Inside a servo motor, power leads at up to 390 V come down close to a spinning brake. They must never touch it, and the brake's own plug needs a fixed panel socket.

Zero is a shoulder in the housing, facing forward; plus is toward the stator. In front of it the bore is 131 mm, behind it 128. The front shield's spigot closes the bore at −20. The brake's magnet and armature are 100 mm across and slide in from the front; the armature turns from −7.7, and hub and shaft collar follow as far as +14. Leads enter from above at +28, and the end winding starts at +43. The socket needs an opening 18 × 7.5 mm, centred 58.2 mm above the axis, in a 2 mm panel. At nine o'clock, seen from behind, the shoulder has a notch, 8 mm round and 4 deep, centred 61.3 mm out.

It gets warm in there. 3,000 a year.

The shape is a sleeve round the brake, a web and an outer rim. The sleeve's bore is 102.6 mm at its narrowest, 1.3 mm clear of the armature all round. It runs from −16 to +26, past everything that turns at a large radius and up to where the leads come down.

The web is 2 mm thick, to suit the socket, and lies against the housing's shoulder. The rim is 130.5 mm across and reaches to −19.6, so the shield's spigot shuts the guard in with 0.4 mm of play and no screws are needed. A small curved lug stands in the notch and stops it turning when someone pulls the plug.

PA6-GF30 in a flame-retardant grade insulates and stays stiff when warm. Injection moulding makes sleeve, web and lug in one shot. The mould parts in the web, so both halves of the sleeve taper away from it.

CAD program (build123d, mm):

```python
"""Lead guard. Z runs toward the stator and Y up; the housing's shoulder, zero in the brief, is at Z = 52."""

from build123d import *

REGISTER_D = 131
LEAD_GUARD_X, LEAD_GUARD_WEB_X, LEAD_GUARD_WALL, LEAD_GUARD_PLAY = 32.4, 50, 2, 0.5
LEAD_GUARD_SEAT_X = LEAD_GUARD_WEB_X + LEAD_GUARD_WALL
GUARD_LUG_AT, GUARD_LUG_D, GUARD_LUG_L, GUARD_LUG_T = (-61.3, 0), 7.4, 3.5, 2  # it stands in a notch of the housing's shoulder, against turning
SLEEVE_BORE, SLEEVE_X, SLEEVE_END_X = 102.6, 36, 78  # the guard's sleeve stands round the brake's armature and hub
BRAKE_PLUG = dict(r=58.2, width=18, height=7.5, length=15, flange=1.5, mouth=8, grip=9, pitch=5.7)


def outline(points, plane=Plane.XY):
    """A closed sketch through points; a third number rounds that corner."""
    if sum(a[0] * b[1] - b[0] * a[1] for a, b in zip(points, [*points[1:], points[0]])) < 0:
        points = points[::-1]
    with BuildSketch() as sketch:
        with BuildLine():
            Polyline([p[:2] for p in points], close=True)
        make_face()
        for p in points:
            if len(p) > 2:
                fillet(sketch.vertices().sort_by_distance((p[0], p[1], 0))[0], p[2])
    return plane * sketch.sketch.face()


def half_section(points):
    """The sketch of a round piece: radius and height."""
    return outline(points, Plane.XZ)


LEAD_GUARD_PARTING = LEAD_GUARD_SEAT_X - 0.5

rim, bore, wall, web, seat = (REGISTER_D - LEAD_GUARD_PLAY) / 2, SLEEVE_BORE / 2, LEAD_GUARD_WALL, LEAD_GUARD_WEB_X, LEAD_GUARD_SEAT_X
with BuildPart() as part:
    revolve(half_section([(rim - 0.25, LEAD_GUARD_X), (rim, web - 1), (rim, LEAD_GUARD_PARTING), (rim - 0.1, seat), (bore + wall + 0.1, seat, 0.5),
                          (bore + wall - 0.15, SLEEVE_END_X, 0.5), (bore + 0.3, SLEEVE_END_X, 0.5), (bore, LEAD_GUARD_PARTING), (bore + 0.2, SLEEVE_X, 0.5),
                          (bore + wall - 0.15, SLEEVE_X, 0.5), (bore + wall, web, 0.5), (rim - wall - 0.1, web, 0.5), (rim - wall + 0.15, LEAD_GUARD_X)]), Axis.Z)
    with BuildSketch(Plane.XY.offset(web)):
        with Locations((0, BRAKE_PLUG["r"])):
            RectangleRounded(BRAKE_PLUG["width"], BRAKE_PLUG["height"], 1)
    extrude(amount=wall, mode=Mode.SUBTRACT)
    with BuildSketch(Plane.XY.offset(seat)), Locations(GUARD_LUG_AT):
        Circle(GUARD_LUG_D / 2)
        with Locations((GUARD_LUG_T - GUARD_LUG_D / 2, 0)):
            Rectangle(GUARD_LUG_D, GUARD_LUG_D, align=(Align.MIN, Align.CENTER), mode=Mode.SUBTRACT)
    extrude(amount=GUARD_LUG_L, taper=1)

result = part.part
```
